A small depth camera looks up through a sloping window in the nose of a robot, to spot things that overhang its path. Hold it in place; 1,000 a year. The datum is the midpoint between two M4 threads in the base plate's top, 28 mm apart across the robot. The middle of the camera's back lies 26.5 mm ahead and 26.9 mm up, and the camera points forward, tilted 22 degrees upward. It weighs 75 g and has two M3 threads in its back, 45 mm apart, with a USB-C plug, 11 x 6 mm, between them. A steel bulkhead stands 36.2 mm ahead; the camera, 90 x 25 mm and 25 mm deep, reaches through an opening in it, 98 mm wide and from 10.7 to 62.7 mm up. The robot shakes as it crosses sills.

The load is tiny; the angle is what matters. One laser-cut strip of 1.9 mm 5052-H32 with a single bend sets it, and this alloy bends cold without cracking.

The foot lies on the base and takes both M4 screws in 4.5 mm holes, which leave a little play to line the camera up with its window. The leg rises at the front and leans 22 degrees back over the foot, so the camera's back lies flat against it.

The bend is close to the bulkhead. Its outer radius of 3.8 mm keeps the corner about 0.6 mm clear, where a sharp one would touch.

The strip is 56 mm wide, 5.5 mm past each M3 hole. A 14 mm hole in the middle passes the plug. The leg ends 12 mm above the camera's axis, and its edge stays some 20 mm ahead of the foot's screws, so a key reaches them from above.

CAD program (FreeCAD, mm):

```python
"""Low camera bracket. A foot on the front base and a leg that leans as the window does.

x points ahead and z up; the brief's datum lies at (320, 0, 44.76).
"""

import math
import FreeCAD as App
import Part
from FreeCAD import Vector

HALF_L = 381
SKIN = 2.8
RECESS, RECESS_Z = 11, (70, 97, 168, 185)
PANE_T = 2
TRAY_T = 1.9
PLATE = 4.76
BASE_Z = 40
BASE_TOP = BASE_Z + PLATE
LOW_CAMERA, LOW_CAMERA_PITCH, LOW_BRACKET_W, LOW_BRACKET_SCREWS = (90, 25, 25), 45, 56, [(320, -14), (320, 14)]


def folded(points, t):
    """Section of a sheet whose middle follows the three points, with an inner bend radius of t."""
    start, corner, end = points
    u, v = (start - corner).normalize(), (end - corner).normalize()
    bisector = (u + v).normalize()
    half = u.getAngle(v) / 2
    centre = corner + bisector * (1.5 * t / math.sin(half))
    reach = 1.5 * t / math.tan(half)
    m = (corner + u * reach - centre).normalize()
    n = (corner + v * reach - centre).normalize()

    sides = []
    for r in (t, 2 * t):
        sides.append([
            start + m * (r - 1.5 * t),
            centre + m * r,
            centre - bisector * r,
            centre + n * r,
            end + n * (r - 1.5 * t),
        ])
    inner, outer = sides
    edges = [
        Part.LineSegment(inner[0], inner[1]).toShape(),
        Part.Arc(inner[1], inner[2], inner[3]).toShape(),
        Part.LineSegment(inner[3], inner[4]).toShape(),
        Part.LineSegment(inner[4], outer[4]).toShape(),
        Part.LineSegment(outer[4], outer[3]).toShape(),
        Part.Arc(outer[3], outer[2], outer[1]).toShape(),
        Part.LineSegment(outer[1], outer[0]).toShape(),
        Part.LineSegment(outer[0], inner[0]).toShape(),
    ]
    return Part.Face(Part.Wire(edges))


WINDOW_LEAN = math.atan2(RECESS, RECESS_Z[1] - RECESS_Z[0])  # the low camera looks up through its window, for what overhangs the load
WINDOW_NORMAL = Vector(math.cos(WINDOW_LEAN), 0, math.sin(WINDOW_LEAN))
WINDOW_UP = Vector(-math.sin(WINDOW_LEAN), 0, math.cos(WINDOW_LEAN))
WINDOW_ORIGIN = Vector(HALF_L - RECESS / 2, 0, sum(RECESS_Z[:2]) / 2) - WINDOW_NORMAL * SKIN
LOW_CAMERA_ORIGIN = WINDOW_ORIGIN - WINDOW_NORMAL * (PANE_T + 1.5 + LOW_CAMERA[2])

mid = LOW_CAMERA_ORIGIN - WINDOW_NORMAL * (TRAY_T / 2)
top = mid + WINDOW_UP * 12
knee = mid - WINDOW_UP * ((mid.z - BASE_TOP - TRAY_T / 2) / WINDOW_UP.z)
toe = Vector(LOW_BRACKET_SCREWS[0][0] - 8, 0, knee.z)

section = folded([top, knee, toe], TRAY_T)
section.translate(Vector(0, -LOW_BRACKET_W / 2, 0))
bracket = section.extrude(Vector(0, LOW_BRACKET_W, 0))

holes = []
for y in (-LOW_CAMERA_PITCH / 2, LOW_CAMERA_PITCH / 2):
    holes.append(Part.makeCylinder(3.4 / 2, TRAY_T, LOW_CAMERA_ORIGIN + Vector(0, y, 0), WINDOW_NORMAL * -1))
holes.append(Part.makeCylinder(7, TRAY_T, LOW_CAMERA_ORIGIN, WINDOW_NORMAL * -1))  # the camera's plug
for x, y in LOW_BRACKET_SCREWS:
    holes.append(Part.makeCylinder(4.5 / 2, TRAY_T, Vector(x, y, BASE_TOP)))

result = bracket.cut(holes)
Part.show(result)
```
